In the pantograph of a palletizing robot, one short bar keeps two pivots exactly 320 mm apart. The first is a 70 mm axle with a ball bearing of 70 x 125 x 24 mm, rated for 45 kN static load; the second is a pin with a 60 mm seat and a 100 mm flange, held by four M8 screws on an 80 mm circle, which turns with the bar. Other links fix the pin's position sideways to within about a millimetre, so the bar must be able to follow. A moving hub passes 4 mm beyond the bearing's outer face. The bar carries up to 40 kN along its length in an emergency stop. Yearly need: 200.

The load runs straight from bore to bore, so a flat bar does the job. It is plasma-cut from S355 plate, faced on both sides to 28 mm, and bored for both pivots in one set-up, which fixes the 320 mm and keeps the bores parallel.

The ends have radii of 74 and 52 mm. Beside the bearing 11.5 mm of metal is left on each side; with the lip that makes about 670 mm², so 40 kN gives 60 MPa in plain tension.

The bearing's seat is 25.5 mm deep for a 24 mm bearing, and ends at a lip with a 116 mm hole. The bar can slide by 1.5 mm on the outer ring, and so takes up the other links' sideways tolerance instead of loading the bearing.

The pin's seat is a 60 mm bore with four M8 threads around it.

The part in CadQuery (millimetres):

```python
"""Coupler."""

from math import acos, cos, radians, sin, tan
import cadquery as cq

PITCH = {3: 0.5, 4: 0.7, 5: 0.8, 6: 1, 8: 1.25, 10: 1.5, 12: 1.75, 16: 2}  # ISO 261
LEAD_IN = 0.8
TAIL = 320
PIVOT_SEAL = (60, 80, 10)
COLLAR_D = PIVOT_SEAL[0]
PIN_SCREWS = (80, 4, 45)  # diameter, count, first angle
COUPLER_T = 28
COUPLER_BEARING = (70, 125, 24)
COUPLER_LIP = 116
COUPLER_FLOAT = 1.5  # the coupler slides on that bearing, and so takes up the sideways tolerances of the pantograph
HEAD_R, TAIL_R = 74, 52


def tap(m, depth):
    """Blind threads, drilled three pitches deeper."""
    core, floor = (m - PITCH[m]) / 2, -depth - 3 * PITCH[m]
    return (
        cq.Workplane("XZ")
        .polyline([
            (0, 0), (m / 2, 0), (m / 2, -depth), (core, -depth),
            (core, floor), (0, floor - core * tan(radians(31))),
        ])
        .close()
        .revolve(360, (0, 0), (0, 1))
        .val()
    )


# An outline round two circles, its straight sides tangent to both
out = acos((HEAD_R - TAIL_R) / TAIL)
coupler = (
    cq.Workplane("XY")
    .moveTo(HEAD_R * cos(out), -HEAD_R * sin(out))
    .lineTo(TAIL + TAIL_R * cos(out), -TAIL_R * sin(out))
    .threePointArc((TAIL + TAIL_R, 0), (TAIL + TAIL_R * cos(out), TAIL_R * sin(out)))
    .lineTo(HEAD_R * cos(out), HEAD_R * sin(out))
    .threePointArc((-HEAD_R, 0), (HEAD_R * cos(out), -HEAD_R * sin(out)))
    .close()
    .extrude(COUPLER_T)
)

# H7 bores with a lead-in
coupler = (
    coupler
    .moveTo(0, 0).circle(COUPLER_LIP / 2).cutBlind(COUPLER_T)
    .moveTo(0, 0).circle(COUPLER_BEARING[1] / 2).cutBlind(COUPLER_BEARING[2] + COUPLER_FLOAT)
    .moveTo(TAIL, 0).circle(COLLAR_D / 2).cutBlind(COUPLER_T)
)
coupler = coupler.faces("<Z").edges(cq.selectors.RadiusNthSelector(2)).chamfer(LEAD_IN)
coupler = coupler.faces(">Z").edges(cq.selectors.RadiusNthSelector(0)).chamfer(LEAD_IN)

screw = tap(8, 18)
screws = (
    cq.Workplane("XY", origin=(TAIL, 0, COUPLER_T))
    .polarArray(PIN_SCREWS[0] / 2, PIN_SCREWS[2], 360, PIN_SCREWS[1])
    .eachpoint(lambda loc: screw.moved(loc), useLocalCoordinates=True)
)

result = coupler.cut(screws)
```
